A ball screw slide needs its rail, frame and guideway in one, 200 mm between end castings, at most 70 mm wide, 3,000 a year for indoor use. From the base and the middle, four rows of 3 mm balls run at ±19.75 mm, 12.5 and 17 mm up, the upper pressing outward and down, the lower outward and up, at 45 degrees, up to 2,695 N per 54 mm row; wires and 1 mm tongues behind them reach ±22.55 at 12.25 and 17.25 up, the carriage's underside is 9 up, its caps reach ±22.4 from 22.7 to 26.1 up, and seals rub at 30.5 up, ±22.6 to ±24.6. Four M5 cap screws on 30 x 100 hold it down, each casting brings M3 screws at ±26.6, 12 and 27.3 up, and 3 mm dowels at ±26, 5 up, and each side takes two M2.6 screws 100 apart, 13.7 up.

The balls need hard tracks and the castings need threads, so I use 100Cr6, hardened by induction along the grooves only. A forged channel saves cutting half a flat bar into swarf; the grooves are ground afterwards.

Each groove is an arc of 1.56 mm radius, 0.52 times the ball, so a ball touches at one point on the rail. Behind it a relief 1.3 mm high runs out to 22.9 mm and clears the tongues by 0.15 mm above and below. Away from the screw holes that leaves at least 6.6 mm of wall. With both rows at their limit, 2 x 2,695/√2 = 3,811 N pushes the wall out, 10.75 mm above the middle of the floor. A counterbore takes 9.5 of the 54 mm there, and the other 44.5 mm see 86 MPa from bending and 11 MPa from the pull, together 97 MPa, still far below the unhardened steel's yield.

The floor is 8 mm thick, 1 mm under the carriage. Counterbores 5.4 mm deep sink the 5 mm screw heads and leave 2.6 mm beneath them. Above the tracks the channel widens to 47.2 mm for the caps, then closes to a 42.8 mm lip, which gives the seals a flat top to lie on.

The model, in CadQuery:

```python
"""Rail."""

import math
import cadquery as cq

PITCH = {2: 0.4, 2.5: 0.45, 2.6: 0.45, 3: 0.5, 5: 0.8}
TAP_DRILL = {2: 1.6, 2.5: 2.05, 2.6: 2.15, 3: 2.5, 5: 4.2}
DRILL_POINT = 140
PAST_TAP = 2  # pitches of drilled hole under a thread
PAST_REAMER = 0.8
LEAD_IN = 0.3
RAIL_L, RAIL_W, RAIL_H = 200, 60, 30.5
DATUM_H, BAND_X, BAND_TOP, WALL_X = 8, 29.5, 16, 29.7
TOP_CHAMFER, EDGE_CHAMFER, LEDGE_CHAMFER = 1, 0.4, 0.8
LIP_X, RECESS_X, RECESS_TOP, LEDGE_Z = 21.4, 23.6, 26.3, 20
LAND_X, FLOOR_Z = 20, 8  # raceway lands and floor
RELIEF_W, RELIEF_X = 1.3, 22.9  # room for the retainer wire and the caps' tongues
BASE_HOLE, BASE_CBORE, BASE_CBORE_DEPTH = 5.5, 9.5, 5.4  # for ISO 4762 M5
BASE_GRID = (30, 100)
SENSOR_M, SENSOR_Z, SENSOR_DEPTH = 2.6, 13.7, 4
END_SCREWS = [(side * 26.6, z) for side in (-1, 1) for z in (12, 27.3)]
END_THREAD_DEPTH = 8
DOWEL_X, DOWEL_Z = 26, 5  # dowels put both bearing seats on the nut's axis
DOWELS = [(side * DOWEL_X, DOWEL_Z) for side in (-1, 1)]
DOWEL_IN = 5
DOWEL_PRESS = 2.98
GUIDE_BALL = 3
RACE_R, RACE_PLAY, RACE_X, ROWS_Z = 1.56, 0.001, 19.75, (12.5, 17)
RACE_SHIFT = (RACE_R - GUIDE_BALL / 2 - RACE_PLAY) / math.sqrt(2)
WIRE_SHIFT = 0.25  # wire, tongue and relief lie off the ball's middle, away from the loaded flank
WIRES_Z = (ROWS_Z[0] - WIRE_SHIFT, ROWS_Z[1] + WIRE_SHIFT)


def facing(origin, way):
    """A place on a face whose outward normal is way."""
    return cq.Plane(origin=origin, normal=way).location


def both_sides(half):
    return half + [(-x, z) for x, z in reversed(half)]


def turned(outline):
    """A solid of revolution about z from (radius, z) points."""
    return cq.Workplane("XZ").polyline(outline).close().revolve(360, (0, 0, 0), (0, 1, 0)).val()


def point_length(d):
    return d / 2 / math.tan(math.radians(DRILL_POINT / 2))


def drill_depth(m, depth):
    return depth + PAST_TAP * PITCH[m]


def tapped(m, depth, mouth=0.2):
    """A blind thread down from z = 0, with a countersunk mouth and the tap drill's hole under it."""
    r, core, floor = m / 2, TAP_DRILL[m] / 2, drill_depth(m, depth)
    return turned([(0, 0.3), (r + mouth + 0.3, 0.3), (r, -mouth), (r, -depth), (core, -depth), (core, -floor), (0, -floor - point_length(2 * core))])


def pilot_drill(d):
    return round(d - 0.2, 1)


def reamed(d, depth, past=PAST_REAMER):
    """A blind dowel hole down from z = 0, with a lead-in; the drill goes past the reamer."""
    r, core, floor = d / 2, pilot_drill(d) / 2, depth + past
    pilot = [(core, -depth), (core, -floor)] if past else [(core, -floor)]
    return turned([(0, 0.2), (r + LEAD_IN + 0.2, 0.2), (r, -LEAD_IN), (r, -depth), *pilot, (0, -floor - point_length(2 * core))])


def channel_half(gap):
    """The right half of the rail's channel from the floor to the lip, gap inside it."""
    slant = gap * math.tan(math.radians(22.5))
    return [(LAND_X - gap, FLOOR_Z + gap), (LAND_X - gap, LEDGE_Z - LEDGE_CHAMFER + slant), (LAND_X + LEDGE_CHAMFER - slant, LEDGE_Z + gap),
            (RECESS_X - gap, LEDGE_Z + gap), (RECESS_X - gap, RECESS_TOP - slant), (LIP_X - gap, RECESS_TOP + RECESS_X - LIP_X - slant)]


def rows(shift=0):
    """(x, z) of the four ball rows, moved by shift in x and in z, along their contact lines toward the rail."""
    return [(side * (RACE_X + shift), z + way * shift) for side in (-1, 1) for z, way in zip(ROWS_Z, (1, -1))]


RAIL_ARCS = rows(-RACE_SHIFT)

base = RAIL_W / 2
outside = [(base - EDGE_CHAMFER, 0), (base, EDGE_CHAMFER), (base, DATUM_H), (BAND_X, DATUM_H), (BAND_X, BAND_TOP), (WALL_X, BAND_TOP),
           (WALL_X, RAIL_H - TOP_CHAMFER), (WALL_X - TOP_CHAMFER, RAIL_H), (LIP_X + EDGE_CHAMFER, RAIL_H), (LIP_X, RAIL_H - EDGE_CHAMFER)]
raceways = cq.Workplane("XZ").pushPoints(RAIL_ARCS).circle(RACE_R).extrude(-RAIL_L)
reliefs = cq.Workplane("XZ").pushPoints([(0, z) for z in WIRES_Z]).rect(2 * RELIEF_X, RELIEF_W).extrude(-RAIL_L)
rail = (
    cq.Workplane("XZ")
    .polyline(both_sides(outside + channel_half(0)[::-1]))
    .close()
    .extrude(-RAIL_L)
    .cut(raceways)
    .cut(reliefs)
    .copyWorkplane(cq.Workplane("XY", origin=(0, RAIL_L / 2, FLOOR_Z)))
    .rarray(*BASE_GRID, 2, 2)
    .cboreHole(BASE_HOLE, BASE_CBORE, BASE_CBORE_DEPTH, FLOOR_Z)
)

sensor_hole = tapped(SENSOR_M, SENSOR_DEPTH)
for side in (-1, 1):
    for end in (-1, 1):
        place = facing((side * BAND_X, (RAIL_L + end * BASE_GRID[1]) / 2, SENSOR_Z), (side, 0, 0))
        rail = rail.cut(sensor_hole.moved(place))

end_thread = tapped(3, END_THREAD_DEPTH)
dowel_hole = reamed(DOWEL_PRESS, DOWEL_IN, past=0)
for y, way in ((0, -1), (RAIL_L, 1)):
    for x, z in END_SCREWS:
        rail = rail.cut(end_thread.moved(facing((x, y, z), (0, way, 0))))
    for x, z in DOWELS:
        rail = rail.cut(dowel_hole.moved(facing((x, y, z), (0, way, 0))))

result = rail
```
